- Carries and drives a disc cutter for gear teeth, and must draw out sideways so that the cutter drops free.
- Datum: the cutter's middle plane, x = 0. The cutter is 90 wide, weighs 62 kg and has an 80 bore with DIN 138 keyway.
- A driving gear's hub fills x = -161 to -45, and a spacer x = 45 to 160. Both have 80.04 bores with keyways for an 18 × 11 key. The bearings sit on these two and stay in place.
- Hub, cutter and spacer must be clamped together endways.
- Caps leave a room 124 in diameter, from x = -195 to 196.
- Torque: 1.25 kN·m steady, 2.2 kN·m peak, in blows.
- Eight a year.

Since hub and spacer carry the bearings, this can be a plain bolt-like shaft: 80 in diameter along its whole working length, so it slides out in one pull. A head 96 across and 20 long bears on the spacer. At the other end an M80 × 2 thread, 25 long, takes a lock nut that clamps the stack. Both ends stay inside the caps. A smooth head would give a puller no hold, as the spacer behind it is wider, 100 across. So the head's end has a tapped hole M16, 30 deep, in its middle.

One keyseat from x = -140 to 40 links the gear to the cutter. Through the 73 left under it, the peak torque gives 16 × 2.2 × 10⁶ / (π × 73³) = 29 MPa. The key bears on the seat with about 100 MPa at peak.

The blows and the repeated drawing call for a hard skin on a tough core. The spindle is turned from 16MnCr5, keyseated, case-hardened and ground. The thread and the tapped hole stay soft, so that they do not chip. No wheel can grind a sharp corner under the head: a fillet would stay and hold the head off the spacer. So a groove 3 wide and 0.5 deep is turned into the shaft, right against the head, before hardening. Its corners are rounded 0.4, so that they do not crack in the quench.

CAD program (build123d, mm):

```python
"""Cutter spindle. It lies along z here: the program's z is the brief's x, from the same origin."""

import math
from build123d import *

TIGHT = 0.03
KEYS = {24: (8, 7, 4), 32: (10, 8, 5), 35: (10, 8, 5), 45: (14, 9, 5.5), 48: (14, 9, 5.5), 50: (14, 9, 5.5), 55: (16, 10, 6), 60: (18, 11, 7), 80: (18, 11, 7)}  # width, height, depth in the shaft: DIN 6885, and DIN 138 for the cutter arbor
CASE_HALF = 160
ARBOR_D = 80
SPINDLE_KEY = (-140, 40)
RELIEF = (3, 0.5, 0.4)  # the grinding groove under the head: width, depth, corner radius
PULLER_HOLE = (14, 36)  # drilled for a thread M16, 30 deep: diameter, depth
CUT, ADD = Mode.SUBTRACT, Mode.ADD
PX = (1, 0, 0)


def outline(plane, points):
    """A polygon on a plane; a third number on a point rounds that corner."""
    with BuildSketch(plane) as sketch:
        Polygon(*[p[:2] for p in points], align=None)
        for radius in sorted({p[2] for p in points if len(p) > 2 and p[2]}):
            corners = [p[:2] for p in points if p[2:] == (radius,)]
            fillet([v for v in sketch.vertices() if any(math.dist((v.X, v.Y), c) < 1e-4 for c in corners)], radius)
    return sketch.sketch


def turned(points, mode=ADD, axis=Axis.Z):
    """A section of (radius, height) points, revolved about z or y."""
    revolve(outline(Plane.XZ if axis == Axis.Z else Plane.XY, points), axis, mode=mode)


def stepped(start, *steps, lead_in=1):
    """A shaft along z from start: each step is (diameter, where it ends)."""
    points, z = [(0, start)], start
    for d, end in steps:
        points, z = points + [(d / 2, z), (d / 2, end)], end
    (r0, z0), (r1, z1) = points[1], points[-1]
    turned([points[0], (r0 - lead_in, z0), (r0, z0 + lead_in), *points[2:-1], (r1, z1 - lead_in), (r1 - lead_in, z1), (0, z1)])


def key_shape(d, z0, z1, mode=ADD, wider=0):
    """A round-ended parallel key, or its seat, on the +x side of a shaft along z."""
    width, height, depth = KEYS[d]
    with BuildSketch(Plane.YZ.offset(d / 2 - depth)) as slot:
        with Locations((0, (z0 + z1) / 2)):
            SlotOverall(z1 - z0, width + wider, rotation=90)
    extrude(slot.sketch, amount=height, dir=PX, mode=mode)


def keyseat(d, z0, z1):
    key_shape(d, z0, z1, CUT, -TIGHT)  # P9


with BuildPart() as spindle:
    stepped(-CASE_HALF - 25, (ARBOR_D, CASE_HALF), (96, CASE_HALF + 20))
    keyseat(ARBOR_D, *SPINDLE_KEY)
    (wide, deep, corner), r = RELIEF, ARBOR_D / 2
    turned([(r - deep, CASE_HALF - wide, corner), (r - deep, CASE_HALF, corner), (r + 1, CASE_HALF), (r + 1, CASE_HALF - wide)], CUT)
    (core, depth), end = PULLER_HOLE, CASE_HALF + 20
    turned([(0, end - depth), (core / 2, end - depth), (core / 2, end), (0, end)], CUT)

result = spindle.part
```
